This is the lower half of a drone's battery pack, which slides in from the tail and is freed by finger and thumb, with under 5 N a side. It must not feed a fire.

Sizes in mm; x from the middle, z from the tray it lies on, y aft from the body's two catch faces. Guides 4.3 high are 27.65 apart at the tray. Foam on a wall at y = −66.1, free to −63.1, presses the pack aft. The catches reach from x = 16.4 to 17.2 on both sides, between z = 3.8 and 12.9. Fingers reach in behind y = 1.3.

Inside lie two stacked cells, each 25 × 60 × 9.5 and 30 g, starting at y = −57.8. Ahead of them stands a circuit board, its back at y = −58.5. Its 11 wide contact socket opens down and forward, with ears to x = ±7 and z = 6.4 that end at y = −61.7; contacts that stand up to z = 5 push it aft with a few newtons. A lid closes the case for good at z = 12.8. 60,000 a year.

Lithium cells call for a flame-retardant plastic, and latches that flex at every change call for a tough one: PC-ABS V0, moulded with 1 mm walls.

The latches are part of the case. Each is an arm 16 mm long and 7.2 mm high, 1.6 mm thick at the root and 1.2 mm at the catch, with a gap behind it to bend into. Its barb has to move in by about 0.7 mm. I estimate 3.5 N on the pad for that, as the 1 mm wall at the root gives too. It strains the root by 3.5 × 14.5 / 3.1 = 16 MPa, or 0.7%, low enough for daily use. The pads at the tail stand taller than the arms, so fingers find them.

The nose is open below for the contact socket. Two ribs behind the socket's ears take the contacts' push, which would otherwise load the circuit board.

Round the rim runs a tongue half the wall thick and 0.36 mm high, with a ridge along its middle, 0.4 mm wide at its foot and 0.28 mm high. The lid fits over it and is welded on by ultrasound, which melts the ridge. The lid's step is 0.5 mm deep, so the lid first stands 0.36 + 0.28 − 0.5 = 0.14 mm too high, and sinks by that as the ridge melts to a film 0.14 mm thick. A plain tongue 0.5 mm high would meet the lid flat, with no edge where the melting could start.

CAD program (FreeCAD, mm):

```python
"""Battery case. The tray that it lies on is at z = 19.24, and the body's catch faces are at y = 35.2; +y is aft."""

import math
import FreeCAD as App
import Part
from FreeCAD import Vector

WALL = 1.1  # ribs behind the socket's ears
THIN = 1.0  # walls of the case
DRAFT = 1.0
FAR = 150  # beyond every piece
TAIL = 36.5
PACK_X, PACK_Y, PACK_Z, PACK_SEAM, PACK_WALL, PACK_STEP = 13.9, (-28.6, 38.7), (19.3, 42.2), 32, THIN, 0.5
DIRECTOR = (0.4, 0.28, 0.14)  # foot and height of the ridge on the case's tongue, and the film that the ultrasonic weld makes of it
LATCH_X, LATCH_Y, LATCH_Z, LATCH_TAPER = (14.7, 16.3), (23.5, 39.5), (24.5, 31.7), 0.5  # 3.5 N on each pad frees it, 9 N press it right in
PINCH_X, PINCH_TOP = (16, 17.3), 34
LATCH_BARB = (17.1, 34.9)
GUARD_Y = (-24.1, -23.3)  # protection board
USB_C = (8.94, 3.26, 7.35, 6.2)  # USB Type-C receptacle, mouth upward: width, height, length, mating depth
SOCKET_X, SOCKET_Y, SOCKET_TOP, SOCKET_EAR = 5.5, GUARD_Y[0] - USB_C[1], 25.6, (7, 0.9)  # the pack's blade socket; x and thickness of its ears
CONTACT_TOP = 24.2


def outline(corners, inset, z):
    """A closed line at height z through anticlockwise corners (x, y, radius), moved in by inset."""
    points, turns = [Vector(x, y, z) for x, y, _ in corners], []
    for before, here, after, (_, _, radius) in zip(points[-1:] + points, points, points[1:] + points[:1], corners):
        a, b = (here - before).normalize(), (after - here).normalize()
        angle = math.atan2(a.cross(b).z, a.dot(b))
        here = here + Vector(-a.y - b.y, a.x + b.x, 0) * (inset / (1 + a.dot(b)))
        radius = radius and max(radius - inset * math.copysign(1, angle), 0.2)
        run = radius * abs(math.tan(angle / 2))
        middle = here + (b - a).normalize() * (radius / math.cos(angle / 2) - radius)
        turns.append((here - a * run, middle, here + b * run))
    edges = []
    for (start, middle, end), following in zip(turns, turns[1:] + turns[:1]):
        if (end - start).Length > 1e-6:
            edges.append(Part.Arc(start, middle, end).toShape())
        edges.append(Part.LineSegment(end, following[0]).toShape())
    return Part.Wire(edges)


def rect(x0, x1, y0, y1, r=0):
    return [(x0, y0, r), (x1, y0, r), (x1, y1, r), (x0, y1, r)]


def lean(height, draft=DRAFT):
    return abs(height) * math.tan(math.radians(draft))


def stack(levels):
    """A loft through levels (corners, inset, height)."""
    return Part.makeLoft([outline(corners, inset, z) for corners, inset, z in levels], True, True)


def block(corners, z0, z1, inset=0.0, draft=DRAFT):
    """A prism that has its full size at z0 and narrows toward z1."""
    return stack([(corners, inset, z0), (corners, inset + lean(z1 - z0, draft), z1)])


def pair(*solids):
    """Features of the left side, with their twins on the right."""
    return [twin for solid in solids for twin in (solid, solid.mirror(Vector(0, 0, 0), Vector(1, 0, 0)))]


def pack(inset):
    """Half of the battery's case, from just past its seam to its rounded face."""
    bottom = PACK_Z[0] + inset
    half = block(rect(-PACK_X, PACK_X, *PACK_Y, 2), PACK_SEAM + 1, bottom, inset, 0.6 * DRAFT)
    return half.makeFillet(1.2 - inset, [e for e in half.Edges if e.CenterOfMass.z < bottom + 0.001])


def pinch_pad():
    return block(rect(*PINCH_X, TAIL + 0.3, LATCH_Y[1], 0.45), LATCH_Z[1] - 1, PINCH_TOP, 0.04, 0.6 * DRAFT)


def battery_case_outside():
    (inner, outer), (root, tip), (barb, catch) = LATCH_X, LATCH_Y, LATCH_BARB
    latch = [(PACK_X - 0.5, root - 3.5, 0), (outer, root - 1.5, 0), (outer, catch - 2.6, 0), (barb, catch - 0.3, 0), (barb, catch, 0), (outer, catch, 0), (outer, TAIL + 0.3, 0),
             (PINCH_X[1], TAIL + 0.3, 0.4), (PINCH_X[1], tip, 0.6), (inner + LATCH_TAPER, tip, 0.3), (inner, root, 0.4), (PACK_X - 0.5, root, 0)]
    (foot, height, film), plan, middle = DIRECTOR, rect(-PACK_X, PACK_X, *PACK_Y, 2), 0.75 * PACK_WALL + 0.01
    top = PACK_SEAM + PACK_STEP - film
    shell = pack(0).cut(Part.makeBox(2 * FAR, 2 * FAR, FAR, Vector(-FAR, -FAR, PACK_SEAM)))
    tongue = block(plan, PACK_SEAM - 0.5, top, PACK_WALL / 2 + 0.03)  # tongue of the ultrasonic joint, as moulded
    ridge = stack([(plan, middle - foot / 2, top), (plan, middle - 0.02, top + height)])
    ridge = ridge.cut(stack([(plan, middle + foot / 2, top), (plan, middle + 0.02, top + height)]))  # the lid stands on it until it melts
    latches = pair(block(latch, LATCH_Z[1], LATCH_Z[0], 0, 0.6 * DRAFT), pinch_pad())
    case = shell.fuse([tongue, ridge] + latches).removeSplitter()
    return case.cut(block(rect(-SOCKET_X, SOCKET_X, PACK_Y[0] - 2, GUARD_Y[1]), CONTACT_TOP + 0.6, PACK_Z[0] - 1, -0.1, -DRAFT))


def battery_case_inside():
    behind = SOCKET_Y + SOCKET_EAR[1] + 0.1
    ribs = pair(block(rect(SOCKET_X + 0.3, SOCKET_EAR[0] + 1, behind, behind + WALL), SOCKET_TOP, PACK_Z[0], 0, -0.6 * DRAFT))  # they take the blades' push on the socket's ears
    return pack(PACK_WALL).cut(ribs)


outside = battery_case_outside()
inside = battery_case_inside()

result = outside.cut(inside).removeSplitter()
Part.show(result)
```
